This part carries a toy robot's right leg inside the torso. Positions are (behind the hip, height above floor); "out" is from the robot's middle plane.
- Leg: hollow journal, 12.85 across, at (0, 72). The thigh's face lies 25.8 out. A 16 mm crank on the journal's end, 16.5 out, keeps it in.
- Thigh lug: radius 8.7 to 11.1, ±22° about the rear, tip 18.7 out. It must stop the leg at ±8° and takes 34 N.
- Leg link: eye of 5 bore, 3 thick, at (18, 73), 30 out, held by a washer-head 2.2 screw. Up to 54 N.
- Left plate: meets this one on the middle plane. Two 2.6 screws come from the left at (−14.4, 65) and (7.4, 86.6).
- Between the plates turns a 4 mm vertical stem, on the centre line.
- Torso: a 2.6 screw from the front, 15.5 out and 87.3 high, into a boss 4 behind the hip. A screw post of the shell, up to 8.1 across, runs fore and aft through this part, 7.4 out and 77.5 high.
- Motor leads pass through. 200,000 a year.

Leg, link and stem have to keep their places to each other, so one moulding holds all three, and the soft outer shell of the torso sets none of them. It is black ABS, drawn straight along the hip axis.

The journal's bore is 13 mm wide and 9.1 mm long, in a block on the end wall. That wall ends 16.6 mm out and the block's face lies 25.7 mm out, each 0.1 mm clear of crank and thigh, so the leg has 0.2 mm of end play. Beside the bore a pocket takes the thigh's lug, wider by 8° each way. An arm reaches back to a 4.85 mm post for the link. The link's 54 N acts 5.1 mm outside this arm, which is 1.6 mm thick, and twists it to about 22 MPa of shear. That is the hardest-worked spot and is to be tested.

The rest is half of a box with 1.8 mm walls; the rear one, below its window, thins to 1.2 mm at the middle plane. Floor and roof each have half of a bearing for the stem, so closing the two plates traps it without a further part. Bosses take the left plate's screws. An ear with an open-sided slot takes the torso's screw, because a closed hole across the draw would need a sliding core. Windows front and rear let the leads out and the torso's screw post through.

CAD program (build123d, mm):

```python
"""Right hip plate. X runs to the rear from the hip, Y up from the floor and Z to the left from the robot's middle plane, so this plate lies at negative Z."""

import math
from build123d import *

HIP_HIGH = 72
BOOT_X = 30
LINK_BACK, LINK_UP = 18, 1  # the leg link's pivots, from hip and ankle; the body's weight falls between leg and link and takes up their play
HIP_SWING = 8
RIB = 1.1
DRAFT = 0.7
FIT_DRAFT = 0.6
GAP = 0.15  # round a piece that lies in another
LEAD_IN = 0.4
BODY_SCREW = dict(d=2.6, length=8, pilot=2.1, boss=5, well=5.4, floor=1.4)
LIMB_SCREW = dict(d=2.2, length=6.5, pilot=1.75, boss=4.4, well=4.7, floor=1.2)
LINK_SCREW = dict(LIMB_SCREW, washer=6.5)  # with a washer head
NEST = 0.8  # a boss enters the end of its well by this much
STEM_D = 4
HIP_PLATE_X = (16.6, 18.4, 25.7)  # both faces of the end wall, and the thrust face, from the middle
HIP_CASE, HIP_CASE_T = [(8, 58.2, 1), (11.5, 61.7, 1), (11.5, 83.7, 1.5)], 1.8
HIP_WINDOW = (69, 81.8)  # front and rear, for the leads and the torso's screw posts
HIP_CHIN, HIP_FLOOR = [(-13, 64.2), (-5, 61.2), (13, 61.2)], 10  # the end wall's lower edge, and the floor's reach
HIP_BOX_R, HIP_BOX_BACK, HIP_ARM_X = 8.6, 13.1, 24.1  # the block round the bearing, and the inner face of its arm
HIP_ARM = [(12, 63.7), (22.6, 69, 4), (22.6, 77.5, 4), (12, 80.3)]  # carries the link's upper pivot
HIP_STOP, HIP_STOP_R = 22, (8.7, 11.1)  # half angle and radii of the thigh's stop lug
HIP_SCREWS = [(-14.4, 65), (7.4, 86.6)]  # the driver passes the thigh
HIP_EAR, HIP_EAR_TOP, HIP_EAR_SCREW = (2.4, 4), 90.4, (15.5, 87.3)  # the ears by which the case is screwed into the torso
JOURNAL_D = 13
LINK_T = 3
LINK_EYE = 8.6
LINK_POST_D = 5


def both_sides(half):
    """A closed outline from its right half."""
    return [*half, *((-p[0], *p[1:]) for p in reversed(half) if p[0])]


def rect(x0, x1, y0, y1, r=0):
    return [(x0, y0, r), (x1, y0, r), (x1, y1, r), (x0, y1, r)]


def polar(at, length, angle):
    return at[0] + length * math.cos(math.radians(angle)), at[1] + length * math.sin(math.radians(angle))


def corners(points):
    """Each corner of a closed outline: its place, the ways in and out, the outward normal, its radius, and whether it is convex."""
    flat = [Vector(p[0], p[1]) for p in points]
    sense = math.copysign(1, sum(a.cross(b).Z for a, b in zip(flat, flat[1:] + flat[:1])))
    for k, here in enumerate(flat):
        a, b = (here - flat[k - 1]).normalized(), (flat[(k + 1) % len(flat)] - here).normalized()
        yield here, a, b, (a + b).normalized().cross(Vector(0, 0, sense)), (*points[k], 0)[2], math.copysign(1, a.cross(b).Z * sense)


def outline(points, grow=0, z=0):
    """Lines and corner radii through the points, moved outward by grow."""
    turns = []
    for here, a, b, out, r, convex in corners(points):
        half = math.radians(a.get_angle(b)) / 2
        here, r = here + out * (grow / math.cos(half)) + Vector(0, 0, z), r and max(r + convex * grow, 0.1)
        run = r * math.tan(half)
        turns.append((here - a * run, here - out * (convex * r * (1 / math.cos(half) - 1)), here + b * run, r))
    edges = []
    for (start, middle, end, r), following in zip(turns, turns[1:] + turns[:1]):
        if r:
            edges.append(Edge.make_three_point_arc(start, middle, end))
        edges.append(Edge.make_line(end, following[0]))
    return Wire(edges)


def stroke(path, width, ends=0.45):
    """The outline of a line of that width along an open path."""
    flat, left, right = [Vector(p[0], p[1]) for p in path], [], []
    for k, here in enumerate(flat):
        ways = [(q - p).normalized() for p, q in zip(flat[max(k - 1, 0):k + 1], flat[max(k - 1, 0) + 1:k + 2])]
        way = (ways[0] + ways[-1]).normalized()
        side, r = way.cross(Vector(0, 0, width / 2 / way.dot(ways[0]))), (*path[k], 0)[2]
        bend = math.copysign(width / 2, ways[0].cross(ways[-1]).Z)
        for row, s in ((left, 1), (right, -1)):
            row.append((here.X + s * side.X, here.Y + s * side.Y, ends * width if len(ways) == 1 else r and r + s * bend))
    return left + right[::-1]


def prism(points, tip, root, grow=0, draft=DRAFT):
    """A rib or pocket along Z: the outline at its tip, wider by the draft at its root."""
    if not draft:
        return Solid.extrude(Face(outline(points, grow, tip)), (0, 0, root - tip))
    return Solid.make_loft([outline(points, grow, tip), outline(points, grow + abs(root - tip) * math.tan(math.radians(draft)), root)], ruled=True)


def peg(at, d, tip, root, draft=DRAFT):
    """A boss or core pin along Z: d at its tip, wider by the draft at its root."""
    long, base = abs(root - tip), Plane((*at, tip), x_dir=(0.6, 0.8, 0), z_dir=(0, 0, root - tip))
    return Solid.make_cone(d / 2, d / 2 + long * math.tan(math.radians(draft)), long, base) if draft else Solid.make_cylinder(d / 2, long, base)


def turned(profile):
    """A body of revolution about Z from (radius, z) corners."""
    return Solid.revolve(Plane.XZ * Face(outline(profile)), 360, Axis.Z)


def common(a, b):
    return Part(a.intersect(b).solids())


def less(a, *others):
    rest = a.cut(*others)
    return Part(rest.solids())


def pilot_hole(at, meet, way, screw, deep=None):
    deep = deep or screw["length"] - screw["floor"] + 1.2
    r = screw["pilot"] / 2 + 0.03
    return Pos(*at, meet) * Rot(90 - 90 * way, 0, 0) * turned([(0, -deep), (r - deep * math.tan(math.radians(FIT_DRAFT)), -deep), (r, -0.4), (r + 0.4, 0), (r + 0.4, 0.1), (0, 0.1)])


def bore(d, deep):
    """A moulded bearing from z = 0 downward, with a lead-in."""
    r = d / 2
    return turned([(0, -deep - 0.1), (r - deep * math.tan(math.radians(FIT_DRAFT)), -deep - 0.1), (r, -0.3), (r + 0.3, 0), (r + 0.3, 0.1), (0, 0.1)])


def pin_hole(at, d, mouth, floor):
    """A blind hole for a pin or axle: d at its floor, with a lead-in at its mouth."""
    deep, way = abs(mouth - floor), math.copysign(1, mouth - floor)
    wide = d / 2 + deep * math.tan(math.radians(FIT_DRAFT))
    return Pos(*at, mouth) * Rot(90 - 90 * way, 0, 0) * turned([(0, -deep), (d / 2, -deep), (wide, -LEAD_IN), (wide + LEAD_IN, 0), (wide + LEAD_IN, 0.1), (0, 0.1)])


UPRIGHT = Location(Plane((0, 0, 0), x_dir=(1, 0, 0), z_dir=(0, 1, 0)))  # a plan view, raised along Y


def from_front(points, back, grow=0, middle=0):
    """A prism along X through an outline (z, y), from the front to back."""
    return Location(Plane((0, 0, middle), x_dir=(0, 0, 1), z_dir=(-1, 0, 0))) * prism(points, -back, 50, grow, 0)


HIP = (0, HIP_HIGH)


def hip_stop(angle, grow, tip, root):
    """The thigh's lug behind the journal, or its pocket in the hip plate."""
    inner, outer = HIP_STOP_R
    wedge = prism([polar(HIP, r, s * angle) for r, s in ((3, -1), (16, -1), (16, 1), (3, 1))], tip, root)
    return less(common(wedge, peg(HIP, 2 * (outer + grow), tip, root)), peg(HIP, 2 * (inner - grow), root, tip))


LINK_TOP = (LINK_BACK, HIP_HIGH + LINK_UP)
LINK_SEAT = BOOT_X + LINK_T / 2 + GAP  # of the link's screw, from the middle


def hip_hollows(side):
    """What a hip plate's core forms: its inside, the windows, the room under block and arm, and the halves of the stem's two bearings."""
    back, low, high = side * HIP_PLATE_X[0], HIP_HIGH - HIP_BOX_R - 0.4, HIP_HIGH + HIP_BOX_R + 0.4
    return [prism(both_sides(HIP_CASE), back, 0, -HIP_CASE_T), prism(rect(-13, 13, *HIP_WINDOW), back, 0, -0.1), prism(rect(HIP_CASE[-1][0] - 0.2, 16, low, high), back, 0),
            prism(rect(HIP_BOX_BACK, 24, low, high), side * HIP_ARM_X, 0), UPRIGHT * peg((0, 0), STEM_D + GAP, HIP_CASE[0][1] - 1, HIP_CASE[-1][1] + 1, 0)]


def hip_chin(side):
    """The floor ends short of the belly's wall."""
    return prism([*HIP_CHIN, (HIP_CHIN[-1][0], 55), (HIP_CHIN[0][0], 55)], side * HIP_FLOOR, side * 20)


side = -1

(back, wall, face), (x, y), r = (side * reach for reach in HIP_PLATE_X), HIP_EAR_SCREW, (BODY_SCREW["d"] + 0.3) / 2
low, high, post = HIP_HIGH - HIP_BOX_R, HIP_HIGH + HIP_BOX_R, (LINK_POST_D - GAP) / 2
with BuildPart() as plate:
    add(prism(both_sides(HIP_CASE), wall, 0))
    add(prism([(-HIP_BOX_R, low, HIP_BOX_R - 0.1), (HIP_BOX_BACK + 0.2, low), (HIP_BOX_BACK + 0.2, high), (-HIP_BOX_R, high, HIP_BOX_R - 0.1)], face, back - side / 2))
    add(prism(HIP_ARM, face, side * (HIP_ARM_X - 0.5), draft=0))
    pivot = [(0, HIP_ARM_X + 1), (LINK_EYE / 2, HIP_ARM_X + 1), (LINK_EYE / 2 - 0.05, LINK_SEAT - LINK_T - 2 * GAP), (post, LINK_SEAT - LINK_T - 2 * GAP), (post - 0.04, LINK_SEAT - LEAD_IN), (post - LEAD_IN, LINK_SEAT), (0, LINK_SEAT)]
    add(Pos(*LINK_TOP) * Rot(90 - 90 * side, 0, 0) * turned(pivot))
    add(prism(rect(*HIP_EAR, HIP_CASE[-1][1] - 1, HIP_EAR_TOP), wall, 0))
    add(from_front([(side * (x - r), y - r, 1.3), (side * 20, y - r - 0.1), (side * 20, y + r + 0.1), (side * (x - r), y + r, 1.3)], 6), mode=Mode.SUBTRACT)
    for at, way in zip(HIP_SCREWS, (0, -90)):
        if side > 0:
            add([peg(at, BODY_SCREW["well"] + 2 * RIB, NEST + BODY_SCREW["floor"], 0), prism(stroke([at, polar(at, 3.8, way)], 7, 0), NEST + BODY_SCREW["floor"], 0)])
            add([peg(at, 2 * r, -1, 3, 0), pin_hole(at, BODY_SCREW["boss"] + GAP, 0, NEST)], mode=Mode.SUBTRACT)
        else:
            add([peg(at, BODY_SCREW["boss"] - 0.2, -8.3, 0), peg(at, BODY_SCREW["boss"] - 0.05, NEST, 0), prism(stroke([at, polar(at, 3.8, way)], 3, 0), -8.3, 0)])
            add(pilot_hole(at, NEST, 1, BODY_SCREW), mode=Mode.SUBTRACT)
    for hollow in (*hip_hollows(side), hip_chin(side)):
        add(hollow, mode=Mode.SUBTRACT)
    add(Pos(*HIP, face) * Rot(90 - 90 * side, 0, 0) * bore(JOURNAL_D, HIP_PLATE_X[2] - HIP_PLATE_X[0]), mode=Mode.SUBTRACT)
    add([hip_stop(HIP_STOP + HIP_SWING, LEAD_IN, wall, face + side), pilot_hole(LINK_TOP, side * LINK_SEAT, side, LINK_SCREW, LINK_SEAT - HIP_ARM_X + 0.5)], mode=Mode.SUBTRACT)

result = plate.part
```
